- Holds a three-pole 63 A breaker (75 x 130 x 60 mm, 0.7 kg) upright at the rear end of a gear plate, and steadies the three 25 mm2 conductors that climb to its upper poles.
- Datum: breaker centreline (x), its back (y, rearward), the plate's upper face (z).
- Breaker: z -18 to 112. Its M4 screws, at x ±12.5, z -8.5 and 102.5, reach 5 mm past its back. Upper poles: y 24, z 103.
- Plate: 1.5 mm, ends at y -6 with a lip hanging 12 mm down. Four 4.5 mm holes at x ±32.5, y -15 and -33 are reached from below.
- Conductors rise in front of the part at x -25, 0 and 25.
- Room: a screw head stands on the plate from x 44; the roof is at z 173.
- Load: the handle is pushed up or down with 30 N at y 82.
- 200 a year.

The breaker's lower screws sit 8.5 mm below the face it stands on, and that shapes the bracket. Between two feet, each 19 mm wide, a 38 mm tongue runs 15 mm down behind the plate's edge, 2 mm clear of its lip, and takes those screws.

- It is 4 mm S235, laser cut, bent and zinc plated. All eight M4 threads are tapped straight into it: 4 mm gives nearly six turns, so no nuts are needed in places that are hard to reach.
- Strength does not set the thickness. At the feet's rear screw holes, 30 N x 97 mm / (2 x 15 x 4² / 6 mm3) = 36 MPa, against a yield point of 235 MPa.
- The top is bent forward 32 mm and down again into a lip. Six 5.5 mm holes in it form three pairs, 12.5 mm apart, one pair astride each conductor. A cable tie through each pair keeps the conductor's pull off the breaker's pole.

The model, in CadQuery:

```python
"""Breaker bracket. It stands on the gear plate; the three phases are tied to its lip. Origin: in the plane of the breaker's back, on the plate's upper face."""

import cadquery as cq

SHEET = 1.5
CLEAR = {3: 3.4, 4: 4.5, 5: 5.5, 6: 6.6, 8: 9}  # ISO 273 medium
GEAR_PILLAR_L = 30
GEAR_TOP = GEAR_PILLAR_L + 2 * SHEET
BREAKER_AT = (84, 80)
BREAKER_SCREWS = (25, 111)
POLE_PITCH = 25
POLE_X = {line: BREAKER_AT[0] + k * POLE_PITCH for k, line in enumerate(("L1", "L2", "L3"), start=-1)}
STAND_T, STAND_W, STAND_FOOT, STAND_H, STAND_SHELF, STAND_LIP = 4, 84, 40, 116, 32, 26  # the breaker's bracket
STAND_TONGUE, STAND_SCREWS, STAND_SCREW_Y, STAND_TIE_Z, STAND_BRIDGE = (38, 15), (65, 18), -24, 100, 12.5

INNER, OUTER = STAND_T, 2 * STAND_T  # bend radii

bracket = (
    cq.Workplane("YZ")
    .moveTo(-STAND_FOOT, 0)
    .lineTo(-OUTER, 0)
    .tangentArcPoint((OUTER, OUTER))
    .lineTo(0, STAND_H - OUTER)
    .tangentArcPoint((-OUTER, OUTER))
    .lineTo(-STAND_SHELF + OUTER, STAND_H)
    .tangentArcPoint((-OUTER, -OUTER))
    .lineTo(-STAND_SHELF, STAND_H - STAND_LIP)
    .lineTo(-STAND_SHELF + STAND_T, STAND_H - STAND_LIP)
    .lineTo(-STAND_SHELF + STAND_T, STAND_H - OUTER)
    .tangentArcPoint((INNER, INNER))
    .lineTo(-OUTER, STAND_H - STAND_T)
    .tangentArcPoint((INNER, -INNER))
    .lineTo(-STAND_T, OUTER)
    .tangentArcPoint((-INNER, -INNER))
    .lineTo(-STAND_FOOT, STAND_T)
    .close()
    .extrude(STAND_W / 2, both=True)
)

# A tongue between its two feet runs on down for the breaker's lower screws.
bracket = bracket.cut(cq.Workplane("XY").box(STAND_TONGUE[0] + 2 * STAND_T, 2 * STAND_FOOT, 5 * STAND_T))
tongue = (
    cq.Workplane("XZ")
    .rect(STAND_TONGUE[0], 2 * STAND_TONGUE[1])
    .extrude(STAND_T)
    .edges("|Y")
    .fillet(3)
)
bracket = bracket.union(tongue)

foot_holes = (
    cq.Workplane("XY", origin=(0, STAND_SCREW_Y, 0))
    .rarray(*STAND_SCREWS, 2, 2)
    .circle(4 / 2)  # M4
    .extrude(STAND_T)
)
breaker_holes = (
    cq.Workplane("XZ", origin=(0, 0, BREAKER_AT[1] - GEAR_TOP))
    .rarray(*BREAKER_SCREWS, 2, 2)
    .circle(4 / 2)  # M4
    .extrude(STAND_T)
)
tie_holes = (
    cq.Workplane("XZ", origin=(0, -STAND_SHELF, STAND_TIE_Z))
    .rarray(STAND_BRIDGE, 1, 2 * len(POLE_X), 1)
    .circle(CLEAR[5] / 2)
    .extrude(-STAND_T)
)

result = bracket.cut(foot_holes).cut(breaker_holes).cut(tie_holes)
```
